- Cushions a rivet where it passes through a glass pot lid, on the underside.
- Glass: toughened, 4 mm thick, with a 10 mm hole. A similar cushion enters from above and needs half the hole's depth.
- Rivet: stainless, 7.2 mm shoulder, flat head 15 mm across. Once set, the head sits 2.4 mm below the glass, and a stop on the rivet fixes that distance.
- The joint must stay tight and watertight with about 100 N of pull on the rivet, and metal must never touch glass.
- Steam and boiling water below, 200 °C in the oven, dishwasher.
- 400,000 a year.

This is a spring as much as a seal. I compression mould it in silicone of 70 Shore A, which stands the oven.

The flange is 15 mm across, to match the rivet head, and 3 mm thick when free. The rivet squeezes it to 2.4 mm, or 20%. Over the 98 mm² that bears on the glass, at a modulus of about 5 MPa, that gives about 100 N. Friction keeps so thin a ring from spreading, so I expect nearer 140 N of clamp, to be tested against the 100 N of pull. The 0.6 mm of squeeze also takes up small errors in the glass and the rivet.

A sleeve, 10 mm outside and 7.2 mm inside, puts 1.4 mm of rubber between shoulder and glass. It is 1.8 mm long, just short of half the glass, so it cannot butt against the cushion from above and hold the flange off.

The part in FreeCAD (millimetres):

```python
"""Lower bush."""

import FreeCAD as App
import Part
from FreeCAD import Vector

PANE_HOLE = 10
BUSH_D, BUSH_SLEEVE = 15, 1.8
FLANGE_T = 3
SHOULDER_D = 7.2  # keeps the setting force off the glass


def cushion_bush(diameter, thickness):
    """A sleeve for the hole in the glass, on a flange that lies under z = 0."""
    bottom = Vector(0, 0, -thickness)
    height = thickness + BUSH_SLEEVE
    flange = Part.makeCylinder(diameter / 2, thickness, bottom)
    sleeve = Part.makeCylinder(PANE_HOLE / 2, BUSH_SLEEVE)
    bore = Part.makeCylinder(SHOULDER_D / 2, height, bottom)
    return flange.fuse(sleeve).cut(bore).removeSplitter()


result = cushion_bush(BUSH_D, FLANGE_T)
Part.show(result)
```
